A hollow punch, heated by melt at its tip, is to be cooled by water. This insert guides the water along the punch's bore and back.

Datum: the punch's rear face; z towards the tip.
- Punch bore: 20 mm to z 4.1, 12 to 17, tapering to 11 at 19, then 11 to 88.
- Water enters and leaves by 5 mm holes on opposite sides at z 12. The two streams must stay lined up with them.
- Water: 8 bar, up to 120 °C; none may leak to the rear or the tip.
- A 3.99 mm ejector pin slides along the axis through the whole insert.
- The punch's rear face has a seat, 3 mm wide and 3.1 deep, for a 3 x 3 x 10 mm key. The key lies in line with one water hole, 7.5 to 17.5 mm from the axis, and so reaches into the 20 mm bore.
- Behind: a block with a 14 mm bore closes the joint. An 8 mm spring and a 500 N stop bear on this insert's rear face.
- Yearly need: 40.

Two flutes on opposite sides, 5 mm wide, carry the water. One leads from the inlet to a ring groove 75 to 80 mm along; there the water crosses round the core and comes back in the other. The flutes' floors lie 3.75 mm from the axis, which leaves 1.6 mm of wall to the 4.3 mm pin bore.

O-rings behind the flutes and beyond the ring groove seal the water in. Each has a 1.65 mm gap for its 2 mm cord, a squeeze of 17.5%. The punch's bore is 12 mm at the rear, so the front one passes the water holes unsqueezed on its way in.

The 19.9 mm head is trapped by the block and passes the 500 N to the punch. A 3 mm key seat in it keeps the flutes in line with the water holes.

Loads are small, and the long bore and flutes are the work. So it is turned from free-cutting stainless 303, which resists the hot water, and drilled from both ends.

CAD program (OpenSCAD, mm):

```openscad
// Punch core. z = 0 is its own rear face, 0.1 mm inside the punch's rear face;
// z points to the tip, and the water holes lie along x.

$fn = 96;
eps = 0.01;

EDGE = 0.4;
ROOT = 0.5;
KEY = 3;
KEY_L = 10;
CORE_KEY_U = 7.5;
SEAL_WIDE = 2.65;

length = 86;
bore_d = 4.3;
flange_d = 19.9;
flange_h = 4;
seat_d = 11.88;
seat_end = 16.7;
cone_end = 18.7;
stem_d = 10.88;

// Diameter, z and width
grooves = [[8.7, 5, SEAL_WIDE], [7.5, 75, 5], [7.7, 81.5, SEAL_WIDE]];

flute_z = [9.5, 79];
flute_width = 5;
flute_depth = 2.25;
flute_radius = 2.4;
flute_top = 6;

key_radius = 1.3;

// Square edges are chamfered and the root is rounded.
module half_section() {
    difference() {
        polygon(concat(
            [[bore_d / 2, 0],
             [flange_d / 2 - EDGE, 0],
             [flange_d / 2, EDGE],
             [flange_d / 2, flange_h - EDGE],
             [flange_d / 2 - EDGE, flange_h]],
            [for (i = [0 : 16])
                let (a = 270 - 90 * i / 16)
                [seat_d / 2 + ROOT + ROOT * cos(a), flange_h + ROOT + ROOT * sin(a)]],
            [[seat_d / 2, seat_end],
             [stem_d / 2, cone_end],
             [stem_d / 2, length - EDGE],
             [stem_d / 2 - EDGE, length],
             [bore_d / 2, length]]
        ));
        for (g = grooves)
            translate([g[0] / 2, g[1]])
                square([g[0], g[2]]);
    }
}

// The space of a pocket along x, from z = 0 up.
module slot(run, width, depth, radius) {
    linear_extrude(depth)
        offset(r = radius)
            square([run - 2 * radius, width - 2 * radius], center = true);
}

module water_flute() {
    translate([flute_top - flute_depth, 0, (flute_z[0] + flute_z[1]) / 2])
        rotate([90, 0, 90])
            rotate(90)
                slot(flute_z[1] - flute_z[0], flute_width, flute_depth, flute_radius);
}

module key_seat() {
    translate([CORE_KEY_U + KEY_L / 2, 0, -eps])
        slot(KEY_L + 2 * key_radius, KEY, KEY + 0.1 + eps, key_radius);
}

difference() {
    rotate_extrude() half_section();
    water_flute();
    mirror([1, 0, 0]) water_flute();
    key_seat();
}
```
